On the robot's turret, a sheet apron closes the front, and its foot needs something to be screwed to. This part stands on the turret's steel floor, behind the apron. The apron leans forward 17.5° from upright. From the line where its rear face meets the floor, one M5 screw comes through square to the sheet, 22.5 mm above the floor. It carries no working load; it only stops the foot from moving and rattling. The floor is a 12.7 mm weldable steel plate that is painted with everything on it, and the place sees paint mist. Two stand behind each of two aprons, so we need 200 a year.

A block of S235 welded to the floor is enough, laser-cut from 12.7 mm plate. The cutter gives the front edge its 17.5° lean for nothing, so the apron lies flat against it and the screw enters square.

The thread goes into the plate's edge. With M5 in 12.7 mm there are nearly 4 mm of steel on each side. It is 10 mm deep, two diameters, and blind.

The lug is 34 mm high, which leaves metal above the rising hole. It is about 21 mm long at the floor and 31 mm at the top. The hole is drilled and tapped in a jig before welding, because a drill can't easily start square on a leaning face once the lug is on the floor.

CAD program (build123d, mm):

```python
"""Apron lug. It stands on the turret's floor, behind an apron's foot.

X points forward from the turret's axis, Y up and Z through the lug's thickness.
The floor is at Y = 503, and the apron's rear face meets it at X = 259.7.
"""

from collections import namedtuple
from math import radians, tan
from build123d import *

Fold = namedtuple("Fold", "plane t path")  # a bent sheet: lengths of flats and (inner radius, angle) of bends
PLATE = 4.76
HEAVY = 12.7
AIR_THREAD = 9.73  # G1/8
PITCH = {3: 0.5, 4: 0.7, 5: 0.8, 6: 1, 8: 1.25, AIR_THREAD: 0.907, 10: 1.5, 12: 1.75, 16: 2, 20: 1.5}
CORE = {3: 2.5, 4: 3.3, 5: 4.2, 6: 5, 8: 6.8, 10: 8.5, 12: 10.2, 16: 14}
TURRET_TOP = 503
COVER_RIM = [(-280, 504, 75), (265, 504, 55), (390, 900, 340), (335, 1090, 90), (-280, 1090, 195)]  # corners and their radii
APRON_SCREW = 18
APRON_LUG = (26, 34)
FLIP = Rot(180, 0, 0)
ON_END = (Align.CENTER, Align.CENTER, Align.MIN)


def rod(d, z0, z1, mode=Mode.ADD):
    with Locations((0, 0, z0)):
        Cylinder(d / 2, z1 - z0, align=ON_END, mode=mode)


def bore(d, z0, z1):
    rod(d, z0, z1, Mode.SUBTRACT)


def block(xs, ys, zs, mode=Mode.ADD):
    with Locations((xs[0], ys[0], zs[0])):
        Box(xs[1] - xs[0], ys[1] - ys[0], zs[1] - zs[0], align=Align.MIN, mode=mode)


def tapped(d, depth, *places):
    """Blind threads, down from each place, drilled three pitches deeper."""
    with Locations(*places):
        bore(d, -depth, 1)
        bore(CORE[d], -depth - 3 * PITCH[d], 0)


def apron_fold():
    """The apron's sheet, from its foot upward; the fold's plane is its front face."""
    foot, belly, brow = (Vector(x, y) for x, y, _ in COVER_RIM[1:4])
    way, radius = (belly - foot).normalized(), COVER_RIM[2][2]
    angle = way.get_angle(brow - belly)
    rise = (belly - foot).length - radius * tan(radians(angle / 2))
    return Fold(Plane(foot + way * 3, way, way.rotate(Axis.Z, 90)), PLATE, [rise - 3, (radius - PLATE, angle), 24])


APRON = apron_fold()
APRON_FIXING = Location(APRON.plane) * Pos(APRON_SCREW, 0) * FLIP

(length, height), front = APRON_LUG, COVER_RIM[1][0]
with BuildPart() as lug:
    block((front - length, front + length), (TURRET_TOP, TURRET_TOP + height), (0, HEAVY))
    split(bisect_by=APRON.plane.offset(PLATE))
    tapped(5, 10, Pos(0, 0, HEAVY / 2) * APRON_FIXING * Pos(0, 0, -PLATE))

result = lug.part
```
